Lid for the dust bin of a robot vacuum. The owner opens it to tip out the dust and change the filter. From the hinge axis, x runs to the rear and z up; y is from the middle, in mm.

- The bin's top is flat, at z -3.2 and 112 wide. Its openings run from x 7.5 to 72.4. From x 77 on, the bin rises to z 2.8.
- Two ears with inner faces at y ±53 have 2.2 holes for 2 mm pins.
- A foam gasket, 1.5 thick, goes between lid and bin, squeezed to 1. Its opening is 60 × 94.
- The bin holds two magnets, 6 × 3, at x 53.5, y ±41.5, with their tops at z -2.25. They keep the lid shut.
- In the robot, a roof passes over the lid at z 3.1.
- If the inlet blocks, the fan pulls 5,000 Pa in the bin.
- It swings open by 196°, and fingers must find a hold at the sides.

Only 6.3 mm lie between bin and roof, so the lid is a 2 mm ABS plate, 1 mm above the bin's top, which squeezes the gasket as asked. Its highest points, the hinge knuckles, end 0.5 mm under the roof.

A blocked inlet sucks the lid down with 0.005 × 60 × 94 = 28 N. That presses the gasket tighter, and two ribs lengthwise with one across keep the plate from sagging.

Magnets of the same 6 × 3 mm size sit in blind seats above the bin's own, with 0.1 mm between them.

For the fingers, each side has a grip 25 mm long that stands 2.8 mm out over the plate's edge. It starts 4 mm above the bin's top, so a fingertip fits under it.

The pins are pressed into 1.98 mm holes in the knuckles and turn in the ears. Two slides in the mould form those holes; all else opens up and down.

CAD program (build123d, mm):

```python
"""Bin lid."""

from functools import cache
from build123d import *

LEFT, RIGHT = -1, 1
SIDES = (LEFT, RIGHT)


def both(*points):
    """Each point on the left and on the right."""
    return [(x, side * y) for x, y in points for side in SIDES]


RIB = 1.4
DRAFT = 1.0
PIN_BORE = 1.98
BIN_Y = 56
WING_X = 105
LID_HINGE = (28, 68.2)
LID_Y = 52.8
LID_Z = 66
MAGNETS = both((81.5, 41.5))
MAGNET_D = 6
MAGNET_H = 3


def oblong(x0, x1, y0, y1, r=0):
    return outline([(x0, y0), (x1, y0), (x1, y1), (x0, y1)], r)


def outline(points, r=0):
    """A polygon, with one corner radius or one for each corner."""
    with BuildSketch() as sketch:
        turning = sum(a[0] * b[1] - a[1] * b[0] for a, b in zip(points, [*points[1:], points[0]]))
        Polygon(*(points if turning > 0 else points[::-1]), align=None)
        radii = r if isinstance(r, tuple) else (r,) * len(points)
        for radius in sorted(set(radii) - {0}):
            fillet([sketch.vertices().sort_by_distance((*p, 0))[0] for p, q in zip(points, radii) if q == radius], radius)
    return sketch.face()


def disc(d, at=(0, 0)):
    return Face(Wire.make_circle(d / 2, Plane((*at, 0))))


ACROSS = Plane.XZ  # sketch in x and z; heights run toward -y


def prism(sketch, z0, z1, draft=DRAFT, plane=Plane.XY):
    """The sketch at z0, extruded to z1 and narrowing by its draft."""
    rise = Vector(0, 0, abs(z1 - z0))
    solid = Solid.extrude_taper(sketch, rise, draft) if draft else Solid.extrude(sketch, rise)
    return solid.mirror(Plane.XY).moved(plane.location * Pos(0, 0, z0)) if z1 < z0 else solid.moved(plane.location * Pos(0, 0, z0))


def pad(sketches, z0, z1, draft=DRAFT, plane=Plane.XY, mode=Mode.ADD):
    add([prism(s, z0, z1, draft, plane) for s in (sketches if isinstance(sketches, list) else [sketches])], mode=mode)


def pocket(sketches, z0, z1, draft=DRAFT, plane=Plane.XY):
    pad(sketches, z0, z1, draft, plane, Mode.SUBTRACT)


def holes(points, d, z0, z1, plane=Plane.XY):
    pocket([disc(d, at) for at in points], z0, z1, 0, plane)


def lid_grips(y0, y1=LID_Y):
    return [oblong(70, 95, *sorted((side * y0, side * y1))) for side in SIDES]


@cache
def make_bin_lid():
    """Magnets hold it shut. In this program the hinge axis lies at x 28, z 68.2."""
    z = LID_Z
    with BuildPart() as lid:
        pad(outline([(LID_HINGE[0], -LID_Y), (WING_X - 0.5, -LID_Y), (WING_X - 0.5, LID_Y), (LID_HINGE[0], LID_Y)], (0, 3, 3, 0)), z, z + 2, 0)
        pad(lid_grips(LID_Y - 2.4), z + 1, z + 3, 0)  # raised, so that a fingertip gets under them
        pad(lid_grips(LID_Y - 2.4, BIN_Y - 0.4), z + 3, z + 4.6, 0)
        pad([oblong(LID_HINGE[0] + 20, 96, y - RIB / 2, y + RIB / 2) for y in (-18, 18)] + [oblong(95, 95 + RIB, -18.7, 18.7)], z + 2, z + 4, 0)
        pad([disc(MAGNET_D + 3.2, at) for at in MAGNETS], z + 2, z + MAGNET_H + 1.1, 0)
        holes(MAGNETS, MAGNET_D + 0.15, z, z + MAGNET_H + 0.05)
        for side in SIDES:
            pad(disc(5.2, LID_HINGE), side * 43, side * LID_Y, 0, ACROSS)
            holes([LID_HINGE], PIN_BORE, side * 44.5, side * LID_Y, ACROSS)
    return lid.part


result = make_bin_lid()
```
